Design the link between shoulder and elbow of a 165 kg robot, 1,200 a year. Datum: the shoulder axis (Y), with Z up the link and X forward, mm.

- Shoulder reducer: face at Y −60, pilot 200, 18 M16 on 260.
- Elbow reducer at Z 1,150: seat at Y −150 facing +Y, spigot 284 × 14, 12 M12 on 306.
- Its motor, 180 square, enters from −Y on the same axis: seat at Y −204, pilot 114.3, four M12 on 200.
- Balancer fork at X −240, Y −180, Z 0: slot 30, pin 30, pull 23 kN.
- A fixed padded pin, 64 across, at radius 284 and 82° behind upright, covers Y −31 to 23. The link must strike it when 77.5° forward and 61.8° back, with 61 kN.
- An M36 × 2 stop pin for the elbow stands at X 91, Y −150, Z 955.
- A cable harness climbs the −Y side.
- With the link upright, a 6 mm pin comes from +Y at X 0, Z 234 and sets the shoulder's zero.
- The shoulder reducer's drain plug lies on its axis and faces −Y. The elbow reducer is greased through this link, by an M8 × 1 nipple beside its motor.
- A cover 372 across, on six M6 on 352, closes the hub's −Y side.
- Bending at the shoulder: 18 kN m.

Stiffness at the tool matters more here than strength, so I choose a hollow box in ductile iron, sand-cast on its side round cores. Walls are 11 mm. The box is about 340 mm wide near the shoulder and 240 near the top. At the top end of the hollow, about 250 × 120, the whole 18 kN m would give only about 40 MPa.

The parting plane lies at Y −200, and the box's faces draft 2° away from it, the hub and the lower stop lug 1.2° to 1.6°. Cast to its finished 29 mm, the balancer's lug would lie wholly on the +Y side, its outer face 5.5 mm from the plane, and a flat parting couldn't free it. So I cast it out to the plane, with 2°, and have those 5.5 mm milled off wherever the fork swings. The turned clamp pad at Z 840 has a corner that stands about 3 mm out over the box's rear side, and a shallow pad would lock in the sand there, so the pads run down to the parting, with 2°. Two round holes in the outer face, and a round and a larger four-sided one in the inner face, carry the core and let the sand out.

The elbow motor sits in a 262 mm well, 62 mm deep, so it stands out that much less. The shoulder screws are reached through a cup in the hub.

A 29 mm lug fits the balancer's fork with 0.5 mm each side and is bored 38 for a bush. Two cast lugs reach out to Y 6 to meet the stop pin, and a thick boss backs the M36 thread. Pads on the outer side take four harness clamps.

CAD program (build123d, mm):

```python
"""Lower arm."""

import math
from collections import namedtuple
from functools import cache
from build123d import *

LOWER_ARM = 1150
STOCK = 3  # left on cast faces that are machined
DRAFT = 2
LEAD_IN = 0.8
PITCHES = {3: 0.5, 4: 0.7, 5: 0.8, 6: 1, 8: 1.25, 10: 1.5, 12: 1.75, 14: 2, 16: 2, 20: 2.5}
CLEARANCE = {3: 3.4, 4: 4.5, 5: 5.5, 6: 6.6, 8: 9, 10: 11, 12: 13.5, 16: 17.5}
COUNTERBORE = {5: 10, 6: 11, 8: 15, 10: 18, 12: 20, 16: 26}
GROOVES = {3: (4, 2.3), 2: (2.65, 1.5)}  # width and depth by the O-ring's cord, which is squeezed by a quarter
WAYS = {"+X": (1, 0, 0), "-X": (-1, 0, 0), "+Y": (0, 1, 0), "-Y": (0, -1, 0), "+Z": (0, 0, 1), "-Z": (0, 0, -1)}
Facing = namedtuple("Facing", "out at d inner rise", defaults=(0, STOCK + 1))
Flat = namedtuple("Flat", "out at size rise", defaults=(STOCK + 1,))
Boring = namedtuple("Boring", "out at d depth rough", defaults=(2 * STOCK,))  # rough: how much smaller it comes
Spigot = namedtuple("Spigot", "out at d height")
Drilled = namedtuple("Drilled", "out points d depth sink sink_d", defaults=(0, 0))
Tapped = namedtuple("Tapped", "out points d depth through fine spare", defaults=(False, None, 3))  # fine: the pitch, if not coarse; spare: pitches drilled deeper
Reamed = namedtuple("Reamed", "out points d depth")
Channel = namedtuple("Channel", "out at path cord", defaults=(3,))  # for an O-ring that is laid along the rim of the sketch path()
Key = namedtuple("Key", "width height length sunk")  # DIN 6885 A
Bearing = namedtuple("Bearing", "bore outside width")
Ring = namedtuple("Ring", "bore cord")  # O-ring


def facing(out, at=(0, 0, 0)):
    """The plane through a point whose normal is the named way."""
    return Plane(origin=at, x_dir=(0, 1, 0) if out[1] == "X" else (1, 0, 0), z_dir=WAYS[out])


def along(out, at=(0, 0, 0), spin=0):
    """The place of a round piece whose own Z points the named way."""
    return Location(facing(out, at)) * Rot(0, 0, spin)


def polar(radius, angle):
    return radius * math.cos(math.radians(angle)), radius * math.sin(math.radians(angle))


def spots(out, at, places):
    """Points of the face through at, from their places on it."""
    return tuple(tuple(facing(out, at).from_local_coords(place)) for place in places)


def circle(out, at, d, count, start=0):
    return spots(out, at, [polar(d / 2, start + 360 * k / count) for k in range(count)])


def corners(width, height):
    return [(u * width / 2, v * height / 2) for u, v in ((1, 1), (-1, 1), (-1, -1), (1, -1))]


def shifted(points, out, distance):
    return tuple(tuple(Vector(point) + Vector(WAYS[out]) * distance) for point in points)


def passing(tapped, thickness, sink=0):
    """The clearance holes, through that thickness, for screws that go into these tapped holes."""
    return Drilled(tapped.out, shifted(tapped.points, tapped.out, thickness), CLEARANCE[tapped.d], thickness, sink, COUNTERBORE.get(tapped.d, 0))


def outline(points, plane=Plane.XY):
    """A sketch through corners (u, v) or (u, v, radius)."""
    with BuildSketch(plane) as sketch:
        Polygon(*[point[:2] for point in points], align=None)
        for point in points:
            if len(point) > 2 and point[2]:
                fillet(sketch.vertices().sort_by_distance((*point[:2], 0))[0], point[2])
    return sketch.sketch


def hull(discs, plane=Plane.XY):
    """A sketch of the belt round discs (u, v, radius), given anticlockwise."""
    ends = []
    for (u0, v0, r0), (u1, v1, r1) in zip(discs, discs[1:] + discs[:1]):
        angle = math.degrees(math.atan2(v1 - v0, u1 - u0) - math.acos((r0 - r1) / math.hypot(u1 - u0, v1 - v0)))
        ends.append((angle, Vector(u0, v0) + Vector(polar(r0, angle)), Vector(u1, v1) + Vector(polar(r1, angle))))
    with BuildSketch(plane) as sketch:
        with BuildLine():
            for (u, v, radius), (before, _, arrive), (after, leave, reach) in zip(discs, ends[-1:] + ends, ends):
                ThreePointArc(arrive, Vector(u, v) + Vector(polar(radius, before + (after - before) % 360 / 2)), leave)
                Line(leave, reach)
        make_face()
    return sketch.sketch


def turned(profile, plane=Plane.XY, mode=Mode.ADD, arc=360):
    """Revolves corners (radius, height) or (radius, height, fillet) about the plane's normal."""
    section = outline(profile, Plane(plane.origin, plane.x_dir, plane.x_dir.cross(plane.z_dir)))
    revolve(section, Axis(plane.origin, plane.z_dir), arc, mode=mode)


def sleeve(inner, outer, z0, z1, edge=0):
    """The profile of a ring between two diameters, its outer edges chamfered."""
    rim = [(outer / 2 - edge, z0), (outer / 2, z0 + edge), (outer / 2, z1 - edge), (outer / 2 - edge, z1)] if edge else [(outer / 2, z0), (outer / 2, z1)]
    return [(inner / 2, z0), *rim, (inner / 2, z1)]


def raised(sketch, height, taper=DRAFT, mode=Mode.ADD):
    """Extrudes a sketch along its normal, with draft."""
    extrude(sketch, height, taper=taper, mode=mode)


def pitch_of(taps):
    return taps.fine or PITCHES[taps.d]


def tap_drill(taps):
    return round(taps.d - pitch_of(taps) + 0.01, 1)


def hole_profile(cut):
    if isinstance(cut, Tapped):
        core, floor = tap_drill(cut) / 2, -cut.depth - cut.spare * pitch_of(cut)
        tip = [(0, -cut.depth)] if cut.through else [(core, -cut.depth), (core, floor), (0, floor - 0.36 * core)]
        return [(0, 0), (cut.d / 2, 0), (cut.d / 2, -cut.depth), *tip]
    if isinstance(cut, Drilled) and cut.sink:
        return [(0, 0), (cut.sink_d / 2, 0), (cut.sink_d / 2, -cut.sink), (cut.d / 2, -cut.sink), (cut.d / 2, -cut.depth), (0, -cut.depth)]
    return sleeve(0, cut.d, -cut.depth, 0)


def cutter(cut):
    """The solids that a machined feature takes away."""
    with BuildPart() as tool:
        if isinstance(cut, Facing):
            turned(sleeve(cut.inner, cut.d, 0, cut.rise))
        elif isinstance(cut, Flat):
            raised(outline([(*corner, 10) for corner in corners(*cut.size)]), cut.rise, 0)
        elif isinstance(cut, Boring):
            turned([(0, 0), (cut.d / 2 + LEAD_IN, 0), (cut.d / 2, -LEAD_IN), (cut.d / 2, -cut.depth), (0, -cut.depth)])
        elif isinstance(cut, Spigot):
            r, h = cut.d / 2, cut.height
            turned([(r, 0), (r + STOCK + 2, 0), (r + STOCK + 2, h), (r - LEAD_IN, h), (r, h - LEAD_IN)])
        elif isinstance(cut, Channel):
            width, depth = GROOVES[cut.cord]
            rim = cut.path().face().outer_wire()
            extrude(Face(rim.offset_2d(width / 2), [rim.offset_2d(-width / 2)]), depth, dir=(0, 0, -1))
        else:
            turned(hole_profile(cut))
    return [along(cut.out, point) * tool.part.solid() for point in (cut.points if hasattr(cut, "points") else [cut.at])]


def machine(*cuts):
    """Takes machined features out of the part in hand: faces, then seats, then holes."""
    for kinds in ((Facing, Flat), (Boring, Spigot, Channel), (Drilled, Tapped, Reamed)):
        if solids := [solid for cut in cuts if isinstance(cut, kinds) for solid in cutter(cut)]:
            add(solids, mode=Mode.SUBTRACT)


GREASE_THREAD = 8
GREASE_PITCH = 1


def grease_port(out, at, wall):
    """For a nipple or a drain plug. Each axis has its nipple on one side of the reducer and its drain on the other, so that fresh grease drives the old out."""
    return Tapped(out, (at,), GREASE_THREAD, wall, True, GREASE_PITCH)


def zero_hole(out, at, depth):
    """With an axis at its zero, a pin of 6 passes through such a hole in one link into that of the next, and the encoder is set"""
    return Reamed(out, (at,), 6, depth)


Clamp = namedtuple("Clamp", "bore group width height spacing grip")  # DIN 3015-1, with two M6 screws, for the harness
CLAMP_GROUPS = {3: (50, 36, 33, 29), 4: (59, 42, 40, 34), 5: (71, 58, 52, 49)}


def clamp_of(bore, group):
    return Clamp(bore, group, *CLAMP_GROUPS[group])


def clamp_taps(clamp, out, at, spin=0):
    """The bundle runs along the face's second axis, turned by spin."""
    return Tapped(out, circle(out, at, clamp.spacing, 2, spin), 6, 13)


Motor = namedtuple("Motor", "side pilot screw circle flange shaft reach shoulder key tap stator brake length ring plug aside")
LARGE_MOTOR = Motor(180, 114.3, 12, 200, 18, 35, 79, 19, Key(10, 8, 50, 5), 12, 190, 250, 298, Ring(118, 3), 40, 0)
PILOT_HEIGHT = 5


def motor_taps(motor, out, at, depth, spin=0):
    """Blind, since grease stands behind them."""
    return Tapped(out, circle(out, at, motor.circle, 4, 45 + spin), motor.screw, depth, spare=1.6)


STOP_SCREW = 36
STOP_PITCH = 2


def stop_tap(out, at, through=False):
    return Tapped(out, (at,), STOP_SCREW, 40 if through else 39, through, STOP_PITCH, 1.6)


def casting(blank, room, cuts):
    """A casting as it leaves the machines: its blank, less its cored room, less what is machined."""
    with BuildPart() as piece:
        add(blank)
        if room:
            add(room, mode=Mode.SUBTRACT)
        machine(*cuts)
    return piece.part


L_FACE = -60
BALANCER_Y = -180
CRANK = 240
L_ZERO_RADIUS = 234
ARM_CLAMP = clamp_of(33.7, 5)
LEAD_CLAMP = clamp_of(30, 4)
L_CARRIER_TAPS = Tapped("-Y", circle("-Y", (0, L_FACE, 0), 260, 18, 10), 16, 32)
L_PILOT = 200
ARM_PARTING, ARM_WALL = -200, 11
ARM_ROWS = [(0, -176, 176, -226, -100, 22), (190, -168, 170, -246, -100, 24), (380, -152, 146, -268, -104, 26), (570, -158, 128, -276, -122, 26), (740, -166, 116, -279, -146, 26),
            (880, -158, 112, -277, -150, 26), (1010, -126, 112, -270, -154, 26), (LOWER_ARM, -126, 126, -258, -158, 24)]
HUB, HUB_RIM, HUB_CUP, HUB_SEAT = 390, -246, 320, -112
TOP_HUB, U_SEAT, HEAD_FACE = 336, -150, -266
U_WELL, U_MOTOR_SEAT = 262, -204  # the motor stands in a well in the arm's head
U_CASE = 284
U_SPIGOT = 14
U_FLOOR = -174
U_MOTOR_AT = (0, U_MOTOR_SEAT, LOWER_ARM)
U_STOP_RADIUS, U_STOP_ANGLE = 215, 155  # from the arm's top end, forward
UPPER_LUG = 6  # the face of the upper stop lug
LUG_THICK, LUG_RADIUS, CRANK_BUSH = 29, 36, Bearing(30, 38, 25)
WINDOW_AT, WINDOW = 770, 64
CORE_HOLES = (440, WINDOW_AT)  # in the outer face
ARM_CLAMPS = [((0, -272, 300), 0), ((0, -284, 600), 0), ((-80, -284, 840), 65)]  # the last is turned, and leads the conduits off behind the arm
ARM_HOLES = passing(L_CARRIER_TAPS, L_FACE - HUB_SEAT)
HUB_TAPS = Tapped("-Y", circle("-Y", (0, HUB_RIM, 0), 352, 6), 6, 12)
U_CASE_TAPS = Tapped("+Y", circle("+Y", (0, U_SEAT, LOWER_ARM), 306, 12, 15), 12, 22)
U_MOTOR_TAPS = motor_taps(LARGE_MOTOR, "-Y", U_MOTOR_AT, 20)
U_GREASE = grease_port("-Y", (110, U_MOTOR_SEAT, LOWER_ARM), U_FLOOR - U_MOTOR_SEAT + 1)
U_STOP_TAP = stop_tap("+Y", (polar(U_STOP_RADIUS, U_STOP_ANGLE)[1], U_SEAT, LOWER_ARM + polar(U_STOP_RADIUS, U_STOP_ANGLE)[0]))
ARM_HOIST_TAP = Tapped("-Y", ((50, HEAD_FACE, LOWER_ARM - 148),), 16, 26)  # for an eyebolt
LEAD_CLAMP_AT = (-166, HEAD_FACE, LOWER_ARM)  # holds the leads that go on to the elbow
LEAD_CLAMP_TAPS = clamp_taps(LEAD_CLAMP, "-Y", LEAD_CLAMP_AT)
ARM_CLAMP_TAPS = [clamp_taps(ARM_CLAMP, "-Y", at, spin)._replace(depth=28, through=True) for at, spin in ARM_CLAMPS]
CRANK_AT = (-CRANK, BALANCER_Y, 0)
ARM_CUTS = [
    Facing("+Y", (0, L_FACE, 0), HUB + 8, L_PILOT - 12), Boring("+Y", (0, L_FACE, 0), L_PILOT, 8),
    Facing("+Y", (0, U_SEAT, LOWER_ARM), TOP_HUB + 8, U_CASE - 12), Boring("+Y", (0, U_SEAT, LOWER_ARM), U_CASE, U_SPIGOT + 2), U_CASE_TAPS,
    Facing("+Y", (-CRANK, BALANCER_Y + LUG_THICK / 2, 0), 66), Boring("+Y", (-CRANK, BALANCER_Y + LUG_THICK / 2, 0), CRANK_BUSH.outside, LUG_THICK + 1),
    Flat("-Y", (-CRANK, BALANCER_Y - LUG_THICK / 2, 0), (84, 100), 8),  # takes the lug back from the parting, clear of the fork's end, which swings at a radius of 40
    Facing("-Y", (0, HUB_RIM, 0), HUB + 4, HUB_CUP - 6), HUB_TAPS, Facing("-Y", (0, HUB_SEAT, 0), 292, 228), ARM_HOLES,
    Flat("-Y", (-20, HEAD_FACE, LOWER_ARM - 4), (368, 336), 8), Facing("-Y", U_MOTOR_AT, U_WELL - 12, 100), Boring("-Y", U_MOTOR_AT, LARGE_MOTOR.pilot, PILOT_HEIGHT + 2), U_MOTOR_TAPS, U_GREASE, LEAD_CLAMP_TAPS, ARM_HOIST_TAP,
    Facing("+Y", U_STOP_TAP.points[0], 84), U_STOP_TAP, zero_hole("+Y", (0, UPPER_LUG, L_ZERO_RADIUS), 10),
    Drilled("-Y", ((0, HUB_SEAT + 20, 0),), 20, L_FACE - HUB_SEAT - 29), *ARM_CLAMP_TAPS]


def drafted_section(plane, low, high, near, far, middle, radius, draft=DRAFT):
    """A rounded box from low to high across the pull, and from near to far along it, that narrows both ways from the parting."""
    a, b = (math.tan(math.radians(draft)) * abs(end - middle) for end in (near, far))
    return outline([(middle, low), (far, low + b, radius), (far, high - b, radius), (middle, high), (near, high - a, radius), (near, low + a, radius)], plane)


def arm_section(z, back, front, outer, inner, radius, wall=0):
    """The box's section at height z. Its two edges are given as -X, so the one called back is the front edge, and the other way round."""
    return drafted_section(Plane((0, 0, z), (0, 1, 0), (0, 0, 1)), back + wall, front - wall, outer + wall, inner - wall, ARM_PARTING, radius - wall / 2)


def arm_side(y, out="+Y"):
    """A plane across the shoulder axis, on which u is forward and v is up the arm."""
    return Plane((0, y, 0), (1, 0, 0), (0, -1, 0))


def pulled(sketch_at, y0, y1, taper=DRAFT, mode=Mode.ADD):
    """A drafted boss whose foot is at y0 and whose top is at y1."""
    face = sketch_at(arm_side(y0)).faces()[0]
    extrude(face if y1 < y0 else -face, abs(y1 - y0), taper=taper, mode=mode)


@cache
def arm_blank():
    face, rim = L_FACE + STOCK, HUB_RIM - STOCK
    seat, back = U_SEAT + STOCK, HEAD_FACE - STOCK
    with BuildPart() as arm:
        loft([arm_section(*row) for row in ARM_ROWS])
        turned([(0, rim), (HUB / 2 - 8, rim), (HUB / 2 + 1, ARM_PARTING), (HUB / 2 - 3, face), (0, face)], facing("+Y"))
        turned([(0, back), (TOP_HUB / 2 - 14, back), (TOP_HUB / 2 - 2, back + 24, 20), (TOP_HUB / 2 + 1, ARM_PARTING), (TOP_HUB / 2 - 1, seat), (0, seat)], facing("+Y", (0, 0, LOWER_ARM)))
        x, _, z = U_STOP_TAP.points[0]
        for end in (seat, ARM_PARTING - 20):
            pulled(lambda plane: hull([(x, z, 36), (x - 12, z + 84, 40)], plane), ARM_PARTING, end)
        for at, spin in ARM_CLAMPS:  # down to the parting, since the turned pad stands out over the box's rear side
            height = ARM_PARTING - at[1]
            raised(outline([(*corner, 10) for corner in corners(92, 44)], Plane(along("-Y", at, spin)).offset(-height)), height)
        x, _, z = LEAD_CLAMP_AT
        for end in (back, ARM_PARTING + 16):
            pulled(lambda plane: outline([(x + u, z + v, 10) for u, v in corners(72, 42)], plane), ARM_PARTING, end)
        # The lug that the balancer pulls on, cast out to the parting
        lug = lambda plane: hull([(-CRANK, 0, LUG_RADIUS), (-150, 0, LUG_RADIUS + 6)], plane)
        pulled(lug, ARM_PARTING, BALANCER_Y + LUG_THICK / 2 - 1)
        turned([(0, 0), (31.6, 0), (31, LUG_THICK / 2 + 2), (0, LUG_THICK / 2 + 2)], facing("+Y", CRANK_AT))
        # The two stop lugs
        pulled(lambda plane: outline([(-72, 206, 12), (56, 206, 12), (56, 326, 12), (-72, 326, 12)], plane), -115, UPPER_LUG, 4)
        for end in (UPPER_LUG, ARM_PARTING - 30):
            pulled(lambda plane: outline([(-61, -194, 8), (-72, -275, 8), (-8, -275, 8), (18, -200, 8)], plane), ARM_PARTING, end, 1.2)
        for end in (face - 6, ARM_PARTING - 30):
            pulled(lambda plane: outline([(-62, -170), (-60, -214), (12, -214), (30, -170)], plane), ARM_PARTING, end, 1.2)
        for end in (-90, ARM_PARTING - 26):
            pulled(lambda plane: outline([(*polar(r, a), 8) for r, a in ((170, 254), (240, 257), (240, 268), (170, 271))], plane), ARM_PARTING, end, 1.5)
        turned([(0, face + 1), (L_PILOT / 2 - STOCK + 0.3, face + 1), (L_PILOT / 2 - STOCK - 0.3, L_FACE - 10), (0, L_FACE - 10)], facing("+Y"), Mode.SUBTRACT)
    return arm.part


@cache
def arm_room():
    ends = [(130, -170, 172, -240, -100, 24), *ARM_ROWS[2:-2], (962, -139, 112, -273, -152, 26)]
    with BuildPart() as room:
        loft([arm_section(*row, ARM_WALL) for row in ends])
        turned(sleeve(0, HUB - 20, HUB_RIM, L_FACE), facing("+Y"), Mode.SUBTRACT)
        turned([(0, 0), (34, 0), (34, -56, 14), (0, -56)], facing("+Y", U_STOP_TAP.points[0]), Mode.SUBTRACT)
        turned([(0, HUB_RIM - 40), (HUB_CUP / 2 - 1, HUB_RIM - 40), (HUB_CUP / 2 + 2, ARM_PARTING), (HUB_CUP / 2 - 4, HUB_SEAT - STOCK, 10), (110, HUB_SEAT - STOCK), (96, HUB_SEAT + 20, 10), (0, HUB_SEAT + 20)], facing("+Y"))
        for z in CORE_HOLES:
            turned([(0, ARM_PARTING), (WINDOW / 2 + 1, ARM_PARTING), (WINDOW / 2 - 4, -325), (0, -325)], facing("+Y", (0, 0, z)))
        turned([(0, ARM_PARTING), (WINDOW / 2 + 2, ARM_PARTING), (WINDOW / 2 - 2, -110), (0, -110)], facing("+Y", (0, 0, WINDOW_AT)))
        pulled(lambda plane: outline([(-52, 226, 10), (36, 226, 10), (36, 306, 10), (-52, 306, 10)], plane), -130, -12, 4)
        pulled(lambda plane: outline([(-84, 856, 14), (56, 856, 14), (56, 948, 12), (4, 948, 12)], plane), ARM_PARTING, -115)
        pilot = LARGE_MOTOR.pilot / 2 - STOCK
        turned([(0, U_SEAT + 40), (U_CASE / 2 - STOCK, U_SEAT + 40), (U_CASE / 2 - STOCK, U_SEAT - U_SPIGOT - 4), (134, U_SEAT - U_SPIGOT - 4), (133, U_FLOOR, 4), (pilot, U_FLOOR), (pilot, U_MOTOR_SEAT - STOCK),
                (U_WELL / 2, U_MOTOR_SEAT - STOCK, 5), (U_WELL / 2 + 1, HEAD_FACE - 35), (0, HEAD_FACE - 35)], facing("+Y", (0, 0, LOWER_ARM)))
        turned(sleeve(0, CRANK_BUSH.outside - 2 * STOCK, -30, 30), facing("+Y", CRANK_AT))
    return room.part


@cache
def make_lower_arm():
    return casting(arm_blank(), arm_room(), ARM_CUTS)


result = make_lower_arm()
```
